Close the underside of a bench machine's base, which holds the power supply and motor drivers. Service staff take this piece off to reach every terminal, so keep that quick.

Measure x from the machine's middle and y from its front edge.

- The side walls are 650 mm apart from y 64 back; in front of that, the space is 694 mm wide. Each has a ledge 12 mm wide, with M4 threads at x ±319, y 145, 400 and 650.
- The front strip's rear face is at y 17.5; its ledge has M4 threads at x ±150, y 23.
- The space ends at y 733.5, under the rear panel's flange.
- Rubber feet, 30 mm in diameter, stand at x ±335, y 100 and 695. They stay on.
- The ledges lie 1 mm above the base's lower edge, and only screw heads may hang below that edge.
- The base holds 230 V wiring, and its ledges are anodised aluminium.

A 60 mm fan at the rear draws air through the base, and this piece must let it in near the front. It carries no load. 300 a year.

The 1 mm step under the ledges sets the thickness: a flat 1 mm sheet ends flush with the base. But alone it sags under its own weight, because nothing holds its rear edge. 1 mm steel weighs 77 N/m², and across the 638 mm between the side screws it hangs about 2 mm if they hold its ends flat, and about 9 mm if they let them tilt. Only screw heads may hang there, so the plain sheet misses that need. Three top-hat stiffeners of 1 mm galvanised steel are therefore spot-welded across its upper face at y 165, 400 and 650. They are 40 mm wide over their flanges, 8 mm high and 620 mm long, which passes between the ledges, and they are bowed up 1 mm in the middle. Each carries at most 25 N/m with its own weight and sags about 0.5 mm, and between them the sheet sags about 0.2 mm more. Together that is less than the bow, so the sheet does not hang below the base's edge. Each front corner reaches about 120 mm past the line between its screws and would sag about 0.2 mm, so it is set up 1 mm and bears on the front strip's ledge. The leads cross 11 mm above the sheet, which leaves 2 mm over the bowed stiffeners.

The sheet is 649 × 715 mm, and 693 mm wide in front of the side walls, which leaves 0.5 mm to the walls, the front strip and the rear panel so that it drops in without forcing. Eight M4 screws hold it, all driven from below. Notches 34 mm wide pass the feet with 2 mm to spare, so the feet can stay in place when the cover comes off.

From y 18 to 63.5 the sheet reaches out to x ±346.5 and closes the two front corners. A sheet 649 mm wide all the way leaves a hole of about 22 × 16 mm at each side, behind the strip's ledge, which lets a finger in, on the left near the mains switches.

Air enters through sixteen slots, 5 mm wide and 65 mm long, centred at y 110. Together they open about 5,100 mm². The fan's 57 mm throat has 2,550 mm², so the slots do not throttle it. With the fan at the rear, the air crosses the whole base.

Galvanised sheet is laser-cut with all its openings in one operation, and needs no paint on a face that nobody sees.

A steel cover under 230 V wiring must be earthed, and screws in anodised ledges are no sure earth. So a flush self-clinching stud M4 × 12 is pressed into a 4 mm hole at x −290, y 700, and an earth lead 400 mm long runs from there to the frame. That is long enough to turn the cover over its rear edge and lay it aside with the lead on. The lead's other end needs an M4 thread in the left side wall's inner face, at y 700 and 55 mm above the base's lower edge, and a toothed washer that bites through the anodising. The thread is asked of the side wall's designer.

CAD program (CadQuery, mm):

```python
"""Bottom cover. Eight screws take it off, and lay every terminal and fuse of the base open.

z runs up from the bench; the base's lower edge is at z 15.
"""

import cadquery as cq


def pair(half, middle=0):
    return [middle - half, middle + half]


def row(count, pitch, middle=0):
    return [middle + pitch * (k - (count - 1) / 2) for k in range(count)]


CLEAR = {3: 3.4, 4: 4.5, 5: 5.5, 6: 6.6}
BASE_W, BASE_D = 700, 735
BASE_Z = 15
SIDE_W = 25
INNER_X = BASE_W / 2 - SIDE_W
PANEL_T = 1.5  # rear panel
DECK_Y1 = BASE_D - PANEL_T
LEDGE_W = 12
LEDGE_Z0 = 16
LEDGE_X = INNER_X - LEDGE_W / 2
FOOT_X, FOOT_YS, FOOT_D = 335, (100, 695), 30
BOTTOM_SCREW_YS, BOTTOM_FRONT_SCREWS = (145, 400, 650), [(x, 23) for x in pair(150)]
STRIP_Y = 15
DECK_Y0 = 64  # front ends of the side walls
CHEEK_T = 3
FASCIA_X = BASE_W / 2 - CHEEK_T  # half the space in front of them
EARTH_STUD, STUD_D = (-290, 700), 4  # flush self-clinching stud M4 x 12
STIFFENER_YS, STIFFENER_L, STIFFENER_H = (165, 400, 650), 620, 8  # top-hat sections of 1 mm sheet

side, wide, front, step, rear = INNER_X - 0.5, FASCIA_X - 0.5, STRIP_Y + 3, DECK_Y0 - 0.5, DECK_Y1 - 0.5
thickness = LEDGE_Z0 - BASE_Z
top_face = cq.Workplane("XY", origin=(0, 0, LEDGE_Z0))

main = (
    top_face.moveTo(0, (front + rear) / 2)
    .rect(2 * side, rear - front)
    .extrude(-thickness)
    .edges("|Z and >Y")
    .fillet(2)
)
cover = (
    top_face.moveTo(0, (front + step) / 2)
    .rect(2 * wide, step - front)
    .extrude(-thickness)
    .edges("|Z")
    .fillet(2)  # front corners drawn flat, but set up 1 mm
    .union(main)
)

feet = (
    top_face.pushPoints([(x, y) for x in pair(FOOT_X) for y in FOOT_YS])
    .rect(FOOT_D + 4, FOOT_D + 4)
    .extrude(-thickness)
    .edges("|Z")
    .fillet(4)
)
cover = (
    cover.pushPoints([(x, y) for x in pair(LEDGE_X) for y in BOTTOM_SCREW_YS] + BOTTOM_FRONT_SCREWS)
    .hole(CLEAR[4])
    .cut(feet)
    .pushPoints([(x, 110) for x in row(16, 25)])  # air inlet
    .slot2D(60 + 5, 5, 90)
    .cutBlind(-thickness)
    .pushPoints([EARTH_STUD])
    .hole(STUD_D)
)

# spot-welded on; drawn straight, but bowed up 1 mm in the middle
hollow = (
    top_face.box(STIFFENER_L, 18, STIFFENER_H - 1, centered=(True, True, False))
    .edges("|X and >Z")
    .fillet(1)
)
stiffener = (
    top_face.box(STIFFENER_L, 20, STIFFENER_H, centered=(True, True, False))
    .edges("|X and >Z")
    .fillet(2)
    .union(top_face.box(STIFFENER_L, 40, 1, centered=(True, True, False)))
    .cut(hollow)
)
for y in STIFFENER_YS:
    cover = cover.union(stiffener.translate((0, y, 0)))

result = cover
```
